A dark red marker light, unlit, runs up the rear edge of a toy car's left door. It must look like a lens.

Datum: x from the nose, y from the middle (left is negative), z up; mm.
- It stands on a flat face of the forearm at y −41, with two holes of 1.7 along y at (x 122.2, z 26) and (126.8, 35.4). Toward the top rear the face ends at a line from (129.6, 36.6) to (127.4, 42.8); the forearm's wall beyond lies 1.8 deeper and soon ends too.
- Door at its foot and top, vent slats of the forearm ahead of it and side panel behind leave a slanted gap. The slats end at about y −42.7 at z 25 and −44.8 at z 39. Outline left for the strip in x, z, with clearance already taken off: (118.8, 24.6), (121.8, 21.6), (132, 42.9), (129, 42.9).
- The car's side there lies at about y −44.7 at the foot and −47.9 at the top; the strip should be level with it.
- The side panel swings past, so nothing may stick out rearward.
- Nothing to grip, and no way to pick it out.
- One per toy, 100,000 a year.

A lens look asks for a clear plastic with a polished face, so I mould it in dark red polycarbonate. The gap is narrow: the strip is about 4 mm across its slant at the foot and 2.7 at the top. That lets me leave it solid, although it stands 3.7 deep at the foot and 6.9 at the top, since it cools through its long sides.

Its outer face slopes with the car's side. Three cross grooves, 1 wide and 0.6 to 0.75 deep, divide it like the cells of a lamp.

Two 1.6 pegs reach 1.6 past the forearm's face into its holes. Two of them fix the slant, and cement holds the strip. Pegs and grooves all lie along the pull, so no slide is needed, and the sides taper by 0.8° to release.

On the forearm that the brief describes, the strip can be gripped and picked at: its front flank stands 2.5 bare over the vent's slats, and its top rear corner overhangs the forearm's face by 4.4, where a nail gets behind it once the side panel has swung away. Cut down to the slats and back to the face's edge, the strip would lie 2.5 below the car's side and leave a hole at its top rear. So I keep its shape and ask the forearm's designer for two things:
- The slat next to the strip rises by 2.5, level with it.
- The face at y −41 runs on, 1.8 thick, to the strip's top rear corner at (132, 42.9), so that it lies under the whole outline. It needs to go no further there, and so clears the side panel as the strip does.

The strip suits both: its back is flat at y −41 over the whole outline, and its front flank runs along the slat. The rear flank is still bare when the side panel is away, but has no bare face opposite to pinch it against, and no edge that a nail gets behind. Without these two changes the need stays missed.

The model, in CadQuery:

```python
"""Left side strip."""

import cadquery as cq

DRAFT = 0.8
VENT_Y = 41
STRIP = [(118.8, 24.6), (121.8, 21.6), (132, 42.9), (129, 42.9)]
STRIP_PEGS, STRIP_PEG_D, STRIP_GROOVES = [(122.2, 26), (126.8, 35.4)], 1.6, (31, 34.5, 38)

strip = (
    cq.Workplane("XZ")
    .workplane(offset=VENT_Y + 0.05)
    .polyline(STRIP)
    .close()
    .extrude(49 - (VENT_Y + 0.05), taper=DRAFT)
)
profile = (
    cq.Workplane("YZ")
    .workplane(offset=110)
    .polyline([(-VENT_Y, 18), (-44.2, 18), (-48.1, 44), (-VENT_Y, 44)])
    .close()
    .extrude(30)
)
strip = strip.intersect(profile)

for z in STRIP_GROOVES:
    floor = 43.6 + 0.15 * (z - 18)
    groove = (
        cq.Workplane("XZ")
        .workplane(offset=floor)
        .center(125, z + 0.5)
        .rect(20, 1)
        .extrude(50 - floor)
    )
    strip = strip.cut(groove)

pegs = (
    cq.Workplane("XZ")
    .workplane(offset=VENT_Y - 1.6)
    .pushPoints(STRIP_PEGS)
    .circle(STRIP_PEG_D / 2)
    .extrude(2.6)
)

result = strip.union(pegs)
```
